- The outer half of a two-length lever on a hand bender.
- One end is joined for good to the crown of a steel U, a half-cylinder of 34.75 mm radius whose axis is horizontal and square to the lever. Datum: the outermost line of that crown.
- A 22 mm round handle slides in from the other end. Pushed in, it reaches to 58 mm from the datum. Drawn out, its inner end lies 258 mm from the datum, and it needs over 100 mm of guidance.
- A 2 mm wire clip crosses both, vertically, 333 mm from the datum.
- Load: 400 N sideways in the horizontal plane, 814 mm from the datum.
- Indoor workshop with oil and dust; 3,000 needed yearly.

Bending at the weld sizes the tube: 400 x 814 = 326 N m. Stock S355 tube of 30 x 3.5 mm has a modulus of 1,735 mm³, so it sees 188 MPa against 355 at yield. Its 23 mm bore takes the 22 mm handle with 1 mm of play.

It is sawn, and one end is milled to a 34.75 mm radius so that it sits on the crown all round for a fillet weld. The free end lies 377 mm from the datum, which gives the drawn-out handle 119 mm of guidance.

The clip's hole is 3.5 mm, loose enough to find by hand. It runs vertically, so it sits on the neutral axis when the lever is pulled sideways. The weld is the fatigue spot.

The model, in FreeCAD:

```python
"""Arm tube. Along x from the crown of the arm's yoke, which its end is coped to fit."""

import FreeCAD as App
import Part
from FreeCAD import Vector

STRAP_T, STRAP_W, YOKE_L = 8, 44, 205
ARM_H = 69.5
TUBE_END = 582
TUBE_D = 30
TUBE_WALL = 3.5
CLIP_X = 538
CLIP_HOLE = 3.5
TUBE_L = TUBE_END - YOKE_L

start = Vector(-STRAP_T, 0, 0)
along = Vector(1, 0, 0)
outer = Part.makeCylinder(TUBE_D / 2, TUBE_L + STRAP_T, start, along)
bore = Part.makeCylinder(TUBE_D / 2 - TUBE_WALL, TUBE_L + STRAP_T, start, along)
tube = outer.cut(bore)
yoke = Part.makeCylinder(
    ARM_H / 2, STRAP_W, Vector(-ARM_H / 2, STRAP_W / 2, 0), Vector(0, -1, 0)
)
clip_hole = Part.makeCylinder(
    CLIP_HOLE / 2, 2 * TUBE_D, Vector(CLIP_X - YOKE_L, 0, -TUBE_D)
)

result = tube.cut(yoke).cut(clip_hole)
Part.show(result)
```
